The motor driver on a servo's circuit board has to get rid of its heat through the aluminium cover below it. Design what fills the gap; 1,500 a year.

The gap is 0.8 mm high when the cover is screwed on. The board above has solder joints on its underside, carries battery voltage and is held down only at its rim, so whatever lies there must insulate and also press it up evenly. Taking x from the middle of the servo, the board runs from a straight edge at x = -16 to a round end of 12.9 mm radius about x = 16. The cover's tray has the same middle line, a 13.15 mm radius and open floor beyond the board's straight edge. Mechanics will open the cover now and then.

It must conduct heat, insulate and give way round solder joints, and paste would be wiped off each time the cover is opened. Soft silicone gap-filler sheet does all of it.

I take 1 mm sheet. In the 0.8 mm gap it is squeezed by 20%, enough to touch both faces and hold the board up against its seat.

The outline follows the board, with a 12.4 mm radius in place of 12.9 and the same straight edge at x = -16. That covers nearly the whole underside, so hardly any of the board relies on its copper alone to spread the heat. To the tray's wall it leaves 0.75 mm, so it drops in without folding and has some room to spread, with more beyond the straight edge. Two 2 mm corner radii suit the bent rule of a simple die, which cuts the pad in one stroke.

The part in build123d (millimetres):

```python
"""Thermal pad."""

from build123d import *

LENGTH = 62
WIDTH = 30
OUTPUT_X = 16
BOARD_END = -16
BOARD_CORNER = 2
PAD_THICKNESS = 1
PAD_R = 12.4


def oval(radius, inner=None):
    """A slot with its round ends about x = plus and minus OUTPUT_X; a band if it has an inner radius."""
    with BuildSketch() as plan:
        SlotCenterToCenter(2 * OUTPUT_X, 2 * radius)
        if inner:
            SlotCenterToCenter(2 * OUTPUT_X, 2 * inner, mode=Mode.SUBTRACT)
    return plan.sketch


def board_plan(radius):
    with BuildSketch() as plan:
        add(oval(radius))
        with Locations((BOARD_END, 0)):
            Rectangle(LENGTH, WIDTH, align=(Align.MAX, Align.CENTER), mode=Mode.SUBTRACT)
        fillet(plan.vertices().group_by(Axis.X)[0], BOARD_CORNER)
    return plan.sketch


with BuildPart() as pad:
    extrude(board_plan(PAD_R), PAD_THICKNESS)

result = pad.part
```
